A robot's left palm needs a gripping face that also covers a 46 × 40 mm circuit board and its plugs, with 8 mm of room above the palm, and bears 98 N from handles laid across it. From the wrist's centre (x across, z up), the board's middle is at x 24, z −112; screw points for 2.9 mm tapping screws are at (−9, −79), (22.5, −79), (54, −79), (−8, −147), (24, −144) and (54, −136). Three fingers, 22 mm wide over their pads, hinge at (−35, −178), (5, −178) and (45, −166) and reach 9.2 mm above these axes when curled, while a thumb block, up to 43 mm high above the palm, fills x −53.5 to −16.5 above z −143 and sends leads to the board at z −118; 20 are needed a year.

With twenty a year and an outline that follows three fingers and a thumb, I print it in tough resin. It is a tray, 12 mm high, with a 3 mm face and 3.5 mm walls, so 9 mm stay free above the palm, where the board and its plugs need 8.

The lower edge has a lobe above each finger, 13 mm over its hinge, which leaves 3.8 mm to a curled finger. A step clears the thumb block by 1 mm at its side and 2 mm below, and a notch in that wall lets the leads in.

The six screws sit in 10 mm posts that reach down to the palm. Their heads are sunk 9 mm, away from what is gripped. The outer edges have 3 mm chamfers.

The face has no crease to give a handle its place. At z −106 a crease 1.5 mm deep would halve the face, and a handle that reaches out past both sides could not lie in it: the thumb block stands 6 mm higher than the face there, and 1 mm from its edge.

A 25 mm handle crosses under the block instead, at about z −151. Its middle is then 24.5 mm above the palm, where the block's sloping underside has risen to z −137, so about 1 mm stays free. It bears on the flat of the face only from x −50 to 23, because above the outer finger the edge's chamfer begins at z −150. That finger would reach up to z −156.8 when curled, and the handle comes down to −163.5, so the finger closes on the handle before it is fully curled. The face keeps its full 3 mm, but I rely on the walls to carry a stiff handle, and that needs a load test with the handle in that place.

The part in CadQuery (millimetres):

```python
"""Palm cover left. The gripping face over the hand's board; its lower edge has a lobe over each knuckle."""

import cadquery as cq

FINGERS = [(-35, -178), (5, -178), (45, -166)]  # across and height of each knuckle, index first
PALM_Y1 = 23
COVER_W = 37
PALM_SCREWS = [(-9, -79), (22.5, -79), (54, -79), (-8, -147), (24, -144), (54, -136)]

PALM_COVER_H, SCALLOP = 12, 6

(x0, z0), (x1, z1), (x2, z2) = FINGERS
edge = COVER_W / 2
face = cq.Workplane("XZ", origin=(0, PALM_Y1, 0))
flat = edge - 1.5 * SCALLOP
lobes = [(x + side * flat, z + 13) for x, z in FINGERS for side in (-1, 1)]
points = [
    (x0 - edge, z0 + 13 + SCALLOP),
    *lobes[:2],
    ((x0 + x1) / 2, z0 + 13 + SCALLOP),
    *lobes[2:4],
    ((x1 + x2) / 2, z2 + 13),
    lobes[5],
    (x2 + edge, z2 + 13 + SCALLOP),
    (x2 + edge, -72),
    (x0 + edge + 1, -72),
    (x0 + edge + 1, -145),
    (x0 - edge, -145),
]

plan = face.polyline(points).close().extrude(-PALM_COVER_H).edges("|Y").fillet(4)
cover = plan.faces(">Y").edges().chamfer(3)

# the hollow, with a boss left standing round each screw
bosses = face.pushPoints(PALM_SCREWS).circle(5).extrude(3 - PALM_COVER_H)
hollow = (
    plan.faces("<Y").wires().toPending()
    .offset2D(-3.5)
    .extrude(3 - PALM_COVER_H, combine=False)
    .cut(bosses)
)
cover = cover.cut(hollow)

# a notch for the leads of thumb and index finger
notch = face.pushPoints([(x0 + edge + 2, -118)]).circle(9 / 2).extrude(-4)
cover = cover.cut(notch)

result = (
    cover.copyWorkplane(cq.Workplane("ZX", origin=(0, PALM_Y1 + PALM_COVER_H, 0)))
    .pushPoints([(z, x) for x, z in PALM_SCREWS])
    .cboreHole(3.2, 6.2, PALM_COVER_H - 3)
)
```
